Two levers of a pair of pruning shears turn on this piece, and the owner must be able to set their side play with one spanner on the nut alone. Measured up from the back face of the blade lever, that lever fills 0 to 4 mm with an 8.00 mm bore whose mouth is opened to 9 mm, and the hook lever fills 4 to 9 mm with a hole 8.04 mm across and flats 6.5 mm apart; an M6 lock nut 7.3 mm high sits on top. A hard squeeze loads the joint sideways with about 4.1 kN at the 4 mm plane, in rain and sap, and 60,000 are needed a year.

One spanner is enough only if the bolt can't turn, so two flats 6.4 mm apart sit in the hook lever's hole with 0.1 mm of play. They begin 0.6 mm below the 4 mm plane, so the full round never enters the flatted hole. The section left there is 45 mm², and 4.1 kN gives about 92 MPa in shear.

The shank is ground to 7.95 mm, and 5 µm of zinc all round brings it to 7.96 mm, for 0.04 mm of play in the blade. It is 7 mm long, which keeps the thread out of the loaded plane. The thread starts at 8.5 mm, just below the nut's seat, and the 17.5 mm length brings it 1.2 mm past the nut.

Boron steel 23MnB4 is cold headed with its flats, thread rolled, hardened, ground, zinc plated and baked. The round head, 14 × 3 mm, has a 1.2 mm edge radius for the hand. The 0.4 mm fillet under it fits inside the bore's opened mouth.

The model, in FreeCAD:

```python
"""Pivot bolt. The head bears at z = 0 and the shank points up."""

import FreeCAD as App
import Part
from FreeCAD import Vector

THREAD_D, THREAD_PITCH = 6, 1  # M6
BORE_D = 8
PIVOT_PLAY = 0.04  # between the blade's bore and the plated shank, on the diameter
PIVOT_FLATS = 6.5
FLATS_PLAY = 0.1
BLADE_T = 4
BOLT_L, BOLT_POINT = 17.5, 0.6
BOLT_HEAD_D, BOLT_HEAD_H, BOLT_HEAD_ROUND, BOLT_FILLET = 14, 3, 1.2, 0.4
SHANK_D, SHANK_L, FLATS_FROM = BORE_D - PIVOT_PLAY, BLADE_T + 3, BLADE_T - 0.6
BOLT_NECK_D, BOLT_THREAD_END = THREAD_D - 0.65 * THREAD_PITCH, SHANK_L + 1.5 * THREAD_PITCH  # the rolled thread's run-out

head, shank, neck, thread = BOLT_HEAD_D / 2, SHANK_D / 2, BOLT_NECK_D / 2, THREAD_D / 2
profile = Part.makePolygon([Vector(r, 0, z) for r, z in (
    (0, -BOLT_HEAD_H), (head, -BOLT_HEAD_H), (head, 0), (shank, 0), (shank, SHANK_L), (neck, SHANK_L), (neck, BOLT_THREAD_END),
    (thread, BOLT_THREAD_END), (thread, BOLT_L - BOLT_POINT), (thread - BOLT_POINT, BOLT_L), (0, BOLT_L), (0, -BOLT_HEAD_H),
)])
bolt = Part.Face(profile).revolve(Vector(0, 0, 0), Vector(0, 0, 1), 360)

for (r, z), radius in (((head, -BOLT_HEAD_H), BOLT_HEAD_ROUND), ((shank, 0), BOLT_FILLET), ((neck, SHANK_L), BOLT_FILLET)):
    corner = [
        e for e in bolt.Edges
        if isinstance(e.Curve, Part.Circle) and abs(e.Curve.Radius - r) < 1e-4 and abs(e.Curve.Center.z - z) < 1e-4
    ]
    bolt = bolt.makeFillet(radius, corner)

across, length = PIVOT_FLATS - FLATS_PLAY, BORE_D + 1
flats = Part.makeCylinder(head, BOLT_L, Vector(0, 0, FLATS_FROM)).cut(
    Part.makeBox(across, length, BOLT_L, Vector(-across / 2, -length / 2, FLATS_FROM))
)

result = bolt.cut(flats)
Part.show(result)
```
